Each robot has two laser scanners low at the rear, and each one needs something to stand on: 400 pieces a year.

Take the scanner's vertical axis and its underside as datum. The body is 50 x 50 x 70 and weighs 130 g. Two M3 threads, 8 deep, open downward at (20, 20) and (-20, -20), with y pointing rearward. The chassis' rear wall, 6 mm steel, is at y = -34 and is the only thing to attach to. The scanner's lead leaves forward, 18 above its underside, and needs the space between body and wall; it runs straight on through a 10 mm hole in the wall, lined with a grommet.

Nothing may reach further back than y = 30. Cages are coupled right behind it, so the scanner should not be the first thing they scrape. The scanner must stay level, since it watches a flat plane near the floor.

A scanner of 130 g loads almost nothing, so keeping level and surviving scrapes matter more than strength. A flat tongue of 6 mm S235, laser-cut, matches the wall it is welded to, and stays flat without a bend whose angle could vary. The weld can still tilt it, and each degree moves the scanned plane by 17 mm per metre, so the tongue must be clamped square to the wall for welding, then checked and straightened before coating.

It is 56 wide, which leaves 3 mm of steel beyond the scanner on each side. It ends at y = 28, again 3 beyond the body, so an upright part of a passing cage that reaches down to the plate meets the plate first. A bar at the scanner's own height would still strike the body; the frames of the cages that the robot can tow pass at least 48 above its top. The two rear corners are rounded to 6.

From the wall to that edge it measures 62. The scanner's front stays 9 mm off the wall, and the lead crosses this gap straight into its hole.

Two 3.4 mm holes take M3 x 12 screws from below. After 6 mm of plate, 6 mm of thread remains for the scanner's 8 mm holes.

The part in build123d (millimetres):

```python
"""Scanner bracket. Welded to the rear plate; drawn about its scanner."""

from build123d import *

CUT = Mode.SUBTRACT
CLEAR = {3: 3.4, 4: 4.5, 5: 5.5, 6: 6.6, 8: 9, 10: 11}  # clearance holes


def outline(*corners):
    """A flat face through corners (u, v) or (u, v, radius)."""
    with BuildSketch(mode=Mode.PRIVATE) as shape:
        with BuildLine():
            Polyline(*[c[:2] for c in corners], close=True)
        make_face()
        for u, v, r in (c for c in corners if len(c) > 2 and c[2]):
            fillet(shape.vertices().sort_by_distance((u, v, 0))[0], r)
    face = shape.face()
    return face if face.normal_at().Z > 0 else -face


def both_sides(half):
    """The corners of the left half, followed by their mirror images."""
    return [*half, *[(-c[0], *c[1:]) for c in reversed(half)]]


def holes(d, *points):
    """Circles of one size, to take out of a sketch."""
    with BuildSketch(mode=Mode.PRIVATE) as rounds:
        with Locations(*points):
            Circle(d / 2)
    return rounds.sketch


LENGTH = 733
FRONT_Y = -398
SCANNER_W = 50
SCANNER_SCREWS = [(20, 20), (-20, -20)]
SHELF_W = SCANNER_W + 6
PLATE = 6
REAR_Y = 273
REAR_SCANNER_Y = FRONT_Y + LENGTH - SHELF_W / 2

with BuildPart() as bracket:
    with BuildSketch():
        add(outline(*both_sides([(SHELF_W / 2, REAR_Y - REAR_SCANNER_Y), (SHELF_W / 2, SHELF_W / 2, 6)])))
        add(holes(CLEAR[3], *SCANNER_SCREWS), mode=CUT)
    extrude(amount=-PLATE)

result = bracket.part
```
